Inside a thin-skinned catamaran hull, this piece anchors a 20 × 20 mm frame bar that lies across the deck with its top flush. Measured from the hull's centre plane and the crown of the deck, the skin's inner sides are at ±68.4 mm and the deck's underside starts at -1.6 mm and falls 3 degrees to each side. A notch through deck and both sides, 24 mm wide and 22.5 mm deep, lets the bar in, and this piece must close it against water. The bar has vertical 5.5 mm holes at ±40 mm for M5 × 35 screws, whose heads stand on a 1.5 mm fitting on top of the bar. Up to 320 N may pull the bar upward. The foam core around it can be cut to suit. Twelve are needed a year, for use in sea water.

The piece must hold threads, take glue and stay stable when wet. Phenolic laminate does this, and milling suits twelve a year.

It is 36 mm wide, so 6 mm of glued land remains on each side of the 24 mm notch. At the sides it runs 5 mm below the notch before it tapers. Its top follows the deck's 3 degree fall, so an upward pull presses it against the skin instead of peeling it off.

A channel 20.4 mm wide, with its floor 20 mm below the crown, seats the bar. Under it are two M5 threads, 15 mm deep at ±40 mm. The screws reach 35 - 1.5 - 20 = 13.5 mm into them. At 160 N each, the thread shear is 160 / (π × 5 × 13.5) = 0.75 MPa. The holes are blind: their points end about 2 mm above the underside, so no water passes into the hull. Between them an arch 62 mm wide removes weight and leaves 5 mm under the channel.

CAD program (FreeCAD, mm):

```python
"""Hard point. Bedded in adhesive behind the skins' notch, which it closes."""

import math
import FreeCAD as App
import Part
from FreeCAD import Vector

SIDES = (1, -1)
TAP_DRILL = {2.5: 2.05, 3: 2.5, 5: 4.2, 6.35: 5.1}
HULL_HALF = 70
SKIN = 1.6
HULL_DRAFT = 3
EDGE_R = 8
NOTCH_DEPTH = 22.5
HARD_W, HARD_DEPTH, HARD_HALF, HARD_TAPER, CHANNEL_W = 36, 41, 68.2, 19, 20.4
HARD_LAND, HARD_ARCH = 5, (62, 25, 9)  # glued below the notch; arch: wide, below the deck, radius
DECK_SCREW_Y, DECK_THREAD = 40, (15, 17.5)  # tapped, drilled: blind, so that no water passes
PROFILE = 20
FALL = math.tan(math.radians(HULL_DRAFT))


def tapped_hole(d, depth, drilled):
    """A blind thread that runs down from z = 0, with the tap drill's point below it."""
    core = TAP_DRILL[d] / 2
    thread = Part.makeCylinder(d / 2, depth, Vector(0, 0, -depth))
    drill = Part.makeCylinder(core, drilled, Vector(0, 0, -drilled))
    point = Part.makeCone(0, core, 0.6 * core, Vector(0, 0, -drilled - 0.6 * core))
    return thread.multiFuse([drill, point]).removeSplitter()


def block(x, y, z):
    """A box between two values on each axis."""
    return Part.makeBox(*(abs(b - a) for a, b in (x, y, z)), Vector(min(x), min(y), min(z)))


def both(half):
    return -half, half


crown, shoulder, (span, arch, r) = -SKIN - 0.15, -NOTCH_DEPTH - HARD_LAND, HARD_ARCH
half = [(HARD_HALF, crown - HARD_HALF * FALL), (HARD_HALF, shoulder), (HARD_HALF - HARD_TAPER, -HARD_DEPTH)]
outline = [(0, crown), *[(-y, z) for y, z in half], *half[::-1], (0, crown)]
profile = Part.makePolygon([Vector(-HARD_W / 2, y, z) for y, z in outline])
hard = Part.Face(profile).extrude(Vector(HARD_W, 0, 0))
hard = hard.makeFillet(EDGE_R - 1, [e for e in hard.Edges if abs(e.CenterOfMass.z - half[0][1]) < 1e-6])

opening = block(both(HARD_W), both(span / 2), (-HARD_DEPTH - r, -arch))
corners = [
    e for e in opening.Edges
    if abs(e.CenterOfMass.z + arch) < 1e-6 and abs(abs(e.CenterOfMass.y) - span / 2) < 1e-6
]
hard = hard.cut(opening.makeFillet(r, corners))

hard = hard.cut(block(both(CHANNEL_W / 2), both(HULL_HALF), (-PROFILE, 0)))
for s in SIDES:
    hard = hard.cut(tapped_hole(5, *DECK_THREAD).translated(Vector(0, s * DECK_SCREW_Y, -PROFILE)))

result = hard.removeSplitter()
Part.show(result)
```
